- Keeps the outer handle of a canopy latch at its distance and lets it turn. The handle and its spindle turn 90° by hand.
- Datum: the axis of the canopy's tube rail, distances outward along the spindle.
- Spindle: 12 mm, through the sleeve.
- Fixed aluminium boss: its end face, 20 across, lies at 17.
- Handle: its inner face lies at 38.
- On the way it passes a 20.5 mm hole in the rail's wall, which ends at 20, and a 21 mm hole in the canopy's skin. It must touch neither.
- A squeezed rubber washer inside the cockpit draws the handle lightly toward the boss.
- No lubrication. 5 a year.

This is a spacer that also rubs: one end bears on the boss each time the latch turns. Phosphor bronze runs dry against aluminium and steel, and a short turned piece is the simplest form.

The length is 20.9 mm, 0.1 less than the room between boss and handle; the rubber washer takes up this play. The bore of 12.2 mm turns freely on the spindle.

The outside is 18 mm. It gives a wall of 2.9 mm, of which the chamfers leave 1.9 mm to bear on the boss, and still clears the rail's hole by 1.25 mm and the skin's by 1.5 mm all round. Both ends have 0.5 mm chamfers, inside and out, so that no sharp edge digs into the aluminium.

The part in CadQuery (millimetres):

```python
"""Latch sleeve. z = 0 is the rail's axis and z runs inward, so distances outward are negative."""

import cadquery as cq

LEAD = 0.5  # chamfer on each outer corner
SPINDLE_D = 12
HANDLE_Z = -38
LATCH_BOSS_Z = -17

result = (
    cq.Workplane("XY", origin=(0, 0, HANDLE_Z))
    .circle(18 / 2)
    .circle((SPINDLE_D + 0.2) / 2)
    .extrude(LATCH_BOSS_Z - 0.1 - HANDLE_Z)
    .faces("<Z or >Z")
    .edges()
    .chamfer(LEAD)
)
```
